- Lid plate of a deck hatch over a boat's batteries or power box; people may stand on it.
- Datum: the middle of the opening, x across, y fore and aft.
- Deck opening: 498 x 698 mm, corners of 34 mm radius.
- A foam seal runs round the edge below the lid.
- Two flush latches at (0, 260) and (0, -260) mm. Each has a 48 mm threaded body and a 62 mm flange on top, and pulls down with about 350 N.
- Aluminium ribs, 5 mm thick, are welded beneath along x = ±150 mm and y = ±215 mm.
- Load: 5 kPa.
- Hands, ropes and salt spray meet its edges.
- 80 a year, two on each boat.

With ribs underneath, the lid can be a plain sheet. The widest bay between ribs is 295 mm, and 4 mm of 5052-H32 then sees 0.005 x 295²/(2 x 4²) = 14 MPa. The alloy welds to the ribs and stands salt spray.

The sheet is laser cut to 490 x 690 mm with 30 mm corners, which leaves an even 4 mm gap to the deck. The latch holes are 48.5 mm, a quarter of a millimetre clear all round.

A laser leaves sharp edges, and this rim is gripped at every opening. A router breaks it by 0.5 mm on both faces. The latch holes stay sharp, because the latches' flanges cover them.

CAD program (CadQuery, mm):

```python
"""Battery hatch."""

import cadquery as cq

SIDES = (1, -1)  # starboard, port
EDGE_BREAK = 0.5  # on the large plates' cut edges that hands and lines meet and no weld covers
width, length, latches = 490, 690, [(0, s * 260) for s in SIDES]  # width, length, latches as x, y
LID_T = 4
LID_R = 30
LATCH_HOLE = 48

result = (
    cq.Workplane("XY")
    .box(width, length, LID_T, centered=(True, True, False))
    .edges("|Z")
    .fillet(LID_R)
    .faces("|Z")
    .edges()
    .chamfer(EDGE_BREAK)
    .faces(">Z")
    .workplane(origin=(0, 0, LID_T))
    .pushPoints(latches)
    .hole(LATCH_HOLE + 2 * 0.25)
)
```
